A folding propeller has two blades, each on a vertical M5 bolt in a holder. The tops of the bolts need a tie, and the folded blades need a stop. Both jobs fall to this part. The datum is the centre of the holder's top face, with x toward the bolts.

- Bolts at x = ±31. Round each is a steel sleeve that ends 7.4 mm up.
- The holder is 24 mm wide.
- Blade roots: from 0.3 to 6.9 mm up, with straight flanks 11.5 mm to each side of the bolt's centre and a round end of 12 mm radius about it.
- Each blade must stop 92.5 degrees from straight out, whichever way it folds.
- Four screw heads stand 3 mm high at (±9.5, ±7).
- Each blade pulls with 1,660 N at 3,900 rpm.
- It must run in balance, outdoors.
- 12,000 a year.

The part is small and has to be stiff and symmetrical, so it is milled from 6061 flat bar in two set-ups.

A 5 mm plate, 86 x 24 mm with round ends, lies on the two sleeves. With both ends of each bolt held, the plate takes about half of the pull: 830 / ((24 - 5.5) x 5) = 9 MPa beside a bolt hole.

A skirt under the middle stops the blades. It is 24 mm wide and reaches 19 mm to each side of the centre. A blade's flank meets its corner at 92.5 degrees, and as the skirt is symmetrical, this holds for both directions. It hangs down 4 mm. That leaves 0.4 mm above the screw heads and gives it 3.5 mm of the root's height to bear on.

With flat ends the skirt would be too close to the roots' round ends: 31 - 12 - 18.97 = 0.03 mm, while the plate can shift 0.25 mm on its bolts, so a blade could rub or jam. Each end face of the skirt is therefore hollowed to a radius of 13 mm about its bolt. That leaves 1 mm, or 0.75 mm with the plate fully shifted. The hollow takes up the middle 9.8 mm of the width, so the corners that stop the blades stay whole.

The top edge has a 1 mm chamfer. Two shallow grooves run along the top.

CAD program (CadQuery, mm):

```python
"""Bridge. z = 0 is the plate's underside, 7.4 above the holder's top face."""

import math
import cadquery as cq

CLEAR = {2.2: 2.6, 3: 3.4, 4: 4.5, 5: 5.5}  # clearance holes
HOLDER_W = 24
BLADE_BOLT = 31
BRIDGE_T, BRIDGE_SKIRT, BRIDGE_GROOVE = 5, 4, (44, 3, 1, 7)  # groove: length, width, depth, offset
BRIDGE_HOLLOW = HOLDER_W / 2 + 1  # radius about the bolt; it keeps the skirt 1 off the root's round end
BLADE_FOLD = 92.5
BLADE_ROWS = [(0, 11.5, -11.5, 0, 6.4, 1), (8, 11.5, -11.5, 0, 6.4, 1), (16, 11.5, -11.5, 0, 6.4, 1), (32, 14.5, -14, 6, 5.8, 0.6), (50, 20, -21, 14, 5, 0.2),
              (70, 25, -28, 18, 4.6, 0), (101, 27, -36, 18, 4.4, 0), (125, 26, -34, 17, 4.3, 0), (150, 24, -30, 16, 4.1, 0), (212, 19.5, -24, 13.5, 3.5, 0),
              (260, 16.5, -21, 12, 3, 0), (300, 14, -19, 11, 2.6, 0), (325, 11, -17, 10, 2.3, 0), (340, 6.5, -15, 10, 2, 0), (347, 1.5, -13, 10, 1.7, 0), (350, -4, -11, 10, 1.4, 0)]


def slope(degrees):
    return math.tan(math.radians(degrees))


BRIDGE_STOP = BLADE_BOLT - BLADE_ROWS[0][1] / math.sin(math.radians(BLADE_FOLD)) - HOLDER_W / 2 * slope(BLADE_FOLD - 90)

length, width, depth, aside = BRIDGE_GROOVE
bolts = [(-BLADE_BOLT, 0), (BLADE_BOLT, 0)]

skirt = (
    cq.Workplane("XY")
    .rect(2 * BRIDGE_STOP, HOLDER_W)
    .extrude(-BRIDGE_SKIRT)
    .cut(cq.Workplane("XY").pushPoints(bolts).circle(BRIDGE_HOLLOW).extrude(-BRIDGE_SKIRT))
)

bridge = (
    cq.Workplane("XY")
    .slot2D(2 * BLADE_BOLT + HOLDER_W, HOLDER_W)
    .extrude(BRIDGE_T)
    .faces(">Z")
    .edges()
    .chamfer(1)
    .union(skirt)
    .faces(">Z")
    .workplane(origin=(0, 0, BRIDGE_T))
    .pushPoints([(0, aside), (0, -aside)])
    .slot2D(length, width)
    .cutBlind(-depth)
    .pushPoints(bolts)
    .hole(CLEAR[5])
)

result = bridge
```
